A small energy chain brings the gripper's line to a slider that runs up and down a column. The slider has to pull the chain's end and carry the gripper's socket.

Requirements, measured from the slider's side face, its mid-height, and back from its tool face:
- The side face has two M3 threads, 9 mm above and below mid-height, 10 mm back.
- The chain's end bears on the bracket from behind, 4.8 mm back. It takes two M4 screws, 14 and 28 mm out and 4 mm below mid-height, and reaches 50 mm below mid-height.
- The socket bears on the same face. It takes two M4 screws 40.5 mm out, 8 mm above mid-height and 4 mm below it.
- Nothing may stand proud of the tool face, as grippers can be wider than the slider.
- The chain must be lined up sideways with its guide.
- Under 5 N. 200 a year.

Depth decides the sheet. From the chain's end to the tool face there are 4.8 mm. Sheet of 2 mm and a button head of 2.2 leave 0.6 mm to spare; 3 mm sheet would stand proud.

I use stainless steel, cut by laser and tumbled, which needs no paint. The plate is 46 mm wide and 88 long, and backs nearly the whole of the chain's end. Two crosswise slots, 31 x 4.5 mm, take the screws of both chain and socket, so the chain's end can be shifted a little outward until it runs true.

A tab 44 mm long and 11.5 high is folded back against the slider's side. The M3 threads lie only 5.2 mm behind the plate's rear face, so the holes end 1.5 mm from the bend. They are drilled after folding, since the bend would pull them out of shape. Below the tab the edge slopes away from the slider.

The model, in CadQuery:

```python
"""Z chain bracket.

x runs down from the plate's top edge, which is 22 mm above the slider's mid-height.
y = 0 is the slider's side face, and the plate stands out from it toward -y.
z = 0 is the plate's rear face, 4.8 mm behind the tool face, and z runs toward that face.
"""

import cadquery as cq

CLEAR = {3: 3.4, 4: 4.5, 5: 5.5, 6: 6.6}
FOLDED_HOME = 115
FLAG_SCREW_X = 9
FLAG_SCREW_Z = 75
SHEET_T = 1.5
STOUT_T = 2
Z_TOP = 943

TOOL_CHAIN = dict(
    height=18,
    radius=28,
    pad=4.5,  # thickness of the moving end's screwed face
    screw_y=7,
)
CHAIN_PLAY = 0.2
TOOL_CHAIN_OUT = 21
Z_BRACKET_W, Z_BRACKET_TOP, Z_BRACKET_L, Z_BRACKET_TAB, Z_BRACKET_SLOTS = 46, 850, 88, 11.5, (836, 824)
TOOL_SOCKET_OUT = 40.5


def paired(y, z):
    return [(-y, z), (y, z)]


FLAG_SCREWS = paired(FLAG_SCREW_X, 0)
STOUT_BEND = 2 * STOUT_T


def shoe_face(chain):
    """Height of the moving end's screwed face over the chain's floor."""
    out = chain["height"] / 2 + CHAIN_PLAY + chain["pad"]
    return chain["height"] / 2 + 2 * chain["radius"] + out


Z_BRACKET_BACK = SHEET_T + shoe_face(TOOL_CHAIN)  # over the Z module's underside; the screw heads on it stay behind the tool's face
Z_BRACKET_OUTLINE = [(0, -Z_BRACKET_W), (Z_BRACKET_L, -Z_BRACKET_W), (Z_BRACKET_L, -10), (Z_BRACKET_L / 2, -STOUT_BEND), (0, -STOUT_BEND)]
Z_BRACKET_SLOT_ENDS = (-TOOL_SOCKET_OUT, TOOL_CHAIN["screw_y"] - TOOL_CHAIN_OUT)
Z_SHOE_SLOTS = [(Z_BRACKET_TOP - z, sum(Z_BRACKET_SLOT_ENDS) / 2) for z in Z_BRACKET_SLOTS]
Z_SHOE_SLOT = (Z_BRACKET_SLOT_ENDS[1] - Z_BRACKET_SLOT_ENDS[0] + CLEAR[4], CLEAR[4])
Z_BRACKET_SCREWS = [(Z_BRACKET_TOP - Z_TOP + FOLDED_HOME + x, FLAG_SCREW_Z - Z_BRACKET_BACK) for x, _ in FLAG_SCREWS]

plate = cq.Workplane("XY").polyline(Z_BRACKET_OUTLINE).close().extrude(STOUT_T).edges("|Z and <Y").fillet(2)

flange = (
    cq.Workplane("YZ")
    .moveTo(-STOUT_BEND - STOUT_T, STOUT_T)
    .lineTo(-STOUT_BEND, STOUT_T)
    .tangentArcPoint((0, STOUT_T - STOUT_BEND), relative=False)
    .lineTo(0, STOUT_T - Z_BRACKET_TAB)
    .lineTo(-STOUT_T, STOUT_T - Z_BRACKET_TAB)
    .lineTo(-STOUT_T, STOUT_T - STOUT_BEND)
    .tangentArcPoint((-STOUT_BEND, 0), relative=False)
    .lineTo(-STOUT_BEND - STOUT_T, 0)
    .close()
    .extrude(Z_BRACKET_L / 2)
)

slots = cq.Workplane("XY").pushPoints(Z_SHOE_SLOTS).slot2D(*Z_SHOE_SLOT, 90).extrude(STOUT_T)
screws = cq.Workplane("XZ").pushPoints(Z_BRACKET_SCREWS).circle(CLEAR[3] / 2).extrude(STOUT_T)

result = plate.union(flange).cut(slots).cut(screws)
```
